This piece closes the underside of a printer's warm chamber. It lies between the frame above and four foot plates below. Positions are from the centre of the 430 x 430 mm frame.

- Frame profiles are 30 mm wide along all four edges.
- Foot plates are 73 mm square, set into the corners, with their outer corners rounded to 15 mm.
- Screws from each foot plate into the frame: M8 at (±200, ±200), M6 at (±155, ±200) and (±200, ±155).
- Levelling feet with M12 stems pass up at (±172, ±172).
- A 9 mm stop post for the print bed stands at (55, 132), held by an M4 screw from below.
- If the lift overruns, it presses on that post with up to 390 N. A solid stop takes over 0.5 mm lower, so the floor has to yield that far unharmed.
- 50 a year.

The floor is a sheet clamped at its corners, with one unusual duty: it must give way under the stop post. A flat blank does all of it, cut by laser from 2 mm 5052-H32 and powder coated.

It covers the full 430 mm square, with 15 mm corners to follow the foot plates. Holes are plain clearance: 9 mm for M8, 6.6 for M6, 13 for the feet's stems and 4.5 for the stop post. The feet's load goes through the thick plates into the frame, so the sheet needs no ribs.

For the yielding, take a sheet clamped all round over 370 mm and loaded in the middle: 0.5 mm needs about 33 N (0.0056 P a² / D, with D = 51,000 N mm). This one gives more easily, since it is held only near its corners and the post pushes it away from the frame. The 390 N available leaves a wide margin, but the force at that spot should be measured.

CAD program (FreeCAD, mm):

```python
"""Floor."""

import FreeCAD as App
import Part
from FreeCAD import Vector

BOTH = (-1, 1)
CLEAR = {3: 3.4, 4: 4.5, 5: 5.5, 6: 6.6, 8: 9, 12: 13}  # clearance holes
WIDTH = 430  # across and deep
BAR = 30  # slotted profile 30 x 30, slot 8
MID = (WIDTH - BAR) / 2
FOOT_AT = 172
FOOT_ROUND = 15
FOOT_SCREW_AT = 155
SHEET = 2
BUFFER_AT = (55, 132)


def circles(points, d):
    """Holes through the sheet."""
    return [Part.makeCylinder(d / 2, SHEET + 2, Vector(x, y, -1)) for x, y in points]


def foot_screws(a, b):
    """The two M6 screws of the corner that lies toward (a, b)."""
    return [(a * FOOT_SCREW_AT, b * MID), (a * MID, b * FOOT_SCREW_AT)]


floor = Part.makeBox(WIDTH, WIDTH, SHEET, Vector(-WIDTH / 2, -WIDTH / 2, 0))
corners = [e for e in floor.Edges if e.BoundBox.ZLength > SHEET / 2]
floor = floor.makeFillet(FOOT_ROUND, corners)

holes = []
for a in BOTH:
    for b in BOTH:
        holes += circles([(a * MID, b * MID)], CLEAR[8])
        holes += circles(foot_screws(a, b), CLEAR[6])
        holes += circles([(a * FOOT_AT, b * FOOT_AT)], CLEAR[12])
holes += circles([BUFFER_AT], CLEAR[4])
floor = floor.cut(holes)

result = floor
Part.show(result)
```
